A mower blade 3.05 mm thick is carried and driven both ways by this shaft, through an S-shaped hole for lobes 37 mm across with a 16 mm waist, and held by a 5/8-18 UNF nut 14.7 mm high. Measured from the blade's seat toward the pulley, the shaft turns in a 48 mm housing mouth from 1.8 to 5.8 mm, in 20 mm ball bearings (inner rings 28.6 mm outside, 0.8 mm corners) at 5.8 to 19.8 and 74.9 to 88.9 mm, with a sleeve of 20.5 mm bore between the inner rings and a 1.2 mm shield next to the hub, and in a pulley hub bored 20.04 mm from 90 to 117 mm and then 17 mm hexagonal to 135.2 mm, where a second such nut bears. Each nut pulls 35 kN, the belt 600 N at 132 mm; stones strike the blade with 3 kN, torque reaches 43 N m, and 200,000 shafts a year work in wet grass.

A large flange on a slim shaft would waste most of a bar, so at this volume it is cold formed, from bolt steel 23MnB4. Diameters fall away from the flange both ways, through 30 degree cones at the pulley end. Threads are rolled and the steel is hardened, tempered and phosphated.

The journal is ground to 19.99 mm, a slip fit in bearings and hub. A 28 mm collar touches only the inner ring. The 46.7 mm flange runs in the mouth with 0.65 mm of gap and keeps grass out. The hexagon is 16.8 mm across flats.

The milled lobes are 2.7 mm tall, lower than the blade, so the nut clamps the blade itself. A recess round them clears burrs. The stud is 18 mm long for 17.75 mm of blade and nut. A 13.8 mm relief at its root lets the nut run down freely; it carries 35,000 / 150 = 233 MPa, with R1 corners.

CAD program (FreeCAD, mm):

```python
"""Shaft. Heights count from its pulley end up toward the blade, whose seat is at FLANGE_Z = 156.05."""

import math
import FreeCAD as App
import Part
from FreeCAD import Vector

BEARING_BORE = 20
BEARING_W = 14
THREAD_D = 25.4 * 5 / 8
PITCH = 25.4 / 18
HOUSING_H = 74.5
BOSS_H = 12.5
MOUTH_H = 4
HIGH_SHOULDER = HOUSING_H - MOUTH_H - BEARING_W
PULLEY_T = 2
SPACER_L = 40
PILOT_L = 27
HEX_AF = 17  # the rest of the bore drives the shaft
SPIGOT_L = 2 * PULLEY_T
NUT_SEAT_H = 1.1
SHIELD_T = 1.2
SLEEVE_OVER = 0.05  # within the bearings' axial play; the nut's load and the housing's warmth take it up
PULLEY_Z = 24
SPACER_Z = PULLEY_Z + PULLEY_T
NUT_Z = SPACER_Z - SPIGOT_L - NUT_SEAT_H
SHIELD_Z = SPACER_Z + SPACER_L
LOW_BEARING_Z = SHIELD_Z + SHIELD_T
HOUSING_Z = LOW_BEARING_Z + SLEEVE_OVER + BOSS_H
HIGH_BEARING_Z = HOUSING_Z + HIGH_SHOULDER
JOURNAL_D = BEARING_BORE - 0.01  # g5 slip fit; the nut clamps the inner rings
BLANK_D, TIP_CHAMFER = THREAD_D - 0.65 * PITCH, 1  # the threads are rolled; the pulley's runs out in its blank
RELIEF_D, RELIEF_W, RELIEF_R = 13.8, 3.4, 1  # takes away the stud's run-out, so that the blade nut turns freely down to the blade
RELIEF_FLOOR = RELIEF_W - (THREAD_D - RELIEF_D) / 2  # a 45 degree flank rises from here to the thread
CONE_Z, DIE_ANGLE = NUT_Z + 2 * PITCH, 30  # a cone inside the hub leads from the thread to the hexagon
HEX_PLAY, HEX_END = 0.2, SHIELD_Z - PILOT_L + 1
HEX_CORNER = (HEX_AF - HEX_PLAY) / math.sqrt(3)
COLLAR_D, COLLAR_H, COLLAR_R = 28, 0.5, 0.6  # bears on the inner ring only
FLANGE_BACK = 1  # a cone thickens the flange toward the collar, under the recess
FLANGE_D, FLANGE_T, FLANGE_EDGE, STUD_L = 46.7, 4.3, 0.5, 18  # seat and 5/8-18 stud; blade and nut leave the stud's tip just proud
DRIVE_D, DRIVE_H = 37, 2.7
HOOK_W, HOOK_R, THROAT_R = 6.5, 14, 6.5  # two hooks, for a blade with an S-shaped centre hole
DRIVE_WAIST = 16  # hardly wider than the stud, which so centres the blade before it drops on
RECESS_W, RECESS_H = 6, 0.76  # round the drive, for the burr of the blade's hole
COLLAR_Z = HIGH_BEARING_Z + BEARING_W
FLANGE_Z = COLLAR_Z + COLLAR_H + FLANGE_BACK + FLANGE_T  # the blade's seat
DRIVE_Z = FLANGE_Z + DRIVE_H
SHAFT_L = FLANGE_Z + STUD_L
SHAFT_THREADS = [(0, CONE_Z - PITCH), (DRIVE_Z + RELIEF_W, SHAFT_L)]


def tan(degrees):
    return math.tan(math.radians(degrees))


def corners(body, *points):
    """The round edges of the body at these (r, z)."""
    return [e for e in body.Edges if isinstance(e.Curve, Part.Circle)
            and any(math.hypot(e.Curve.Radius - r, e.Curve.Center.z - z) < 1e-3 for r, z in points)]


def hexagon_line(journal):
    """(r, z) of the two cones and the hexagon's corners, from the thread's blank up to a journal of that radius."""
    return [(BLANK_D / 2, CONE_Z), (HEX_CORNER, CONE_Z + (HEX_CORNER - BLANK_D / 2) / tan(DIE_ANGLE)),
            (HEX_CORNER, HEX_END), (journal, HEX_END + (journal - HEX_CORNER) / tan(DIE_ANGLE))]


def flange_line():
    """(r, z) from the collar round the flange's rim to the blade's seat."""
    rim, under = FLANGE_D / 2, FLANGE_Z - FLANGE_T
    return [(COLLAR_D / 2, COLLAR_Z + COLLAR_H), (rim - FLANGE_EDGE, under), (rim, under + FLANGE_EDGE),
            (rim, FLANGE_Z - FLANGE_EDGE), (rim - FLANGE_EDGE, FLANGE_Z)]


def relief_corners():
    """(r, z) of both ends of the relief's floor."""
    return [(RELIEF_D / 2, DRIVE_Z), (RELIEF_D / 2, DRIVE_Z + RELIEF_FLOOR)]


def shaft_outline():
    """(r, z) of the finished shaft, from its pulley end."""
    thread, blank, journal = THREAD_D / 2, BLANK_D / 2, JOURNAL_D / 2
    (_, low), (high, _) = SHAFT_THREADS
    return [(0, 0), (thread - TIP_CHAMFER, 0), (thread, TIP_CHAMFER), (thread, low), (blank, low), *hexagon_line(journal), (journal, COLLAR_Z),
            (COLLAR_D / 2, COLLAR_Z), *flange_line(), (DRIVE_WAIST / 2, FLANGE_Z), (DRIVE_WAIST / 2, DRIVE_Z), *relief_corners(),
            (thread, high), (thread, SHAFT_L - TIP_CHAMFER), (thread - TIP_CHAMFER, SHAFT_L), (0, SHAFT_L)]


def blade_drive():
    """The S that drives the blade, tips on the x axis. Throats and recess have a cutter's sizes, as the header strikes no hollow outline"""
    reach = (DRIVE_D - HOOK_W) / 2
    sag = HOOK_R - math.sqrt(HOOK_R**2 - (reach / 2)**2)
    arc = Part.Arc(Vector(0, 0, 0), Vector(reach / 2, -sag, 0), Vector(reach, 0, 0))
    outline = Part.Wire([arc.toShape()]).makeOffset2D(HOOK_W / 2)
    hook = Part.Face(outline).extrude(Vector(0, 0, -1))
    waist = Part.makeCylinder(DRIVE_WAIST / 2, 1, Vector(0, 0, -1))
    body = waist.multiFuse([hook, hook.rotated(Vector(0, 0, 0), Vector(0, 0, 1), 180)]).removeSplitter()
    top = max(body.Faces, key=lambda f: f.CenterOfMass.z)
    return top.OuterWire.makeOffset2D(THROAT_R).makeOffset2D(-THROAT_R)  # out and in again rounds the throats


drive = blade_drive()
points = [Vector(r, 0, z) for r, z in shaft_outline()]
shaft = Part.Face(Part.makePolygon(points + points[:1])).revolve(Vector(0, 0, 0), Vector(0, 0, 1), 360)
shaft = shaft.makeFillet(COLLAR_R, corners(shaft, (JOURNAL_D / 2, COLLAR_Z)))
shaft = shaft.makeFillet(RELIEF_R, corners(shaft, *relief_corners()))

hexagon = Part.makePolygon([
    Vector(HEX_CORNER * math.cos(math.radians(60 * i)), HEX_CORNER * math.sin(math.radians(60 * i)), CONE_Z)
    for i in (0, 1, 2, 3, 4, 5, 0)
])
around_hexagon = Part.makeCylinder(BEARING_BORE, HEX_END - CONE_Z, Vector(0, 0, CONE_Z)).cut(
    Part.Face(hexagon).extrude(Vector(0, 0, HEX_END - CONE_Z)))

recess_floor = Vector(0, 0, FLANGE_Z - RECESS_H)
rise = Vector(0, 0, RECESS_H + DRIVE_H)
recess = Part.Face(drive.makeOffset2D(RECESS_W)).extrude(rise).translated(recess_floor)
hooks = Part.Face(drive).extrude(rise).translated(recess_floor)

result = shaft.cut(around_hexagon).cut(recess).fuse(hooks).removeSplitter()
Part.show(result)
```
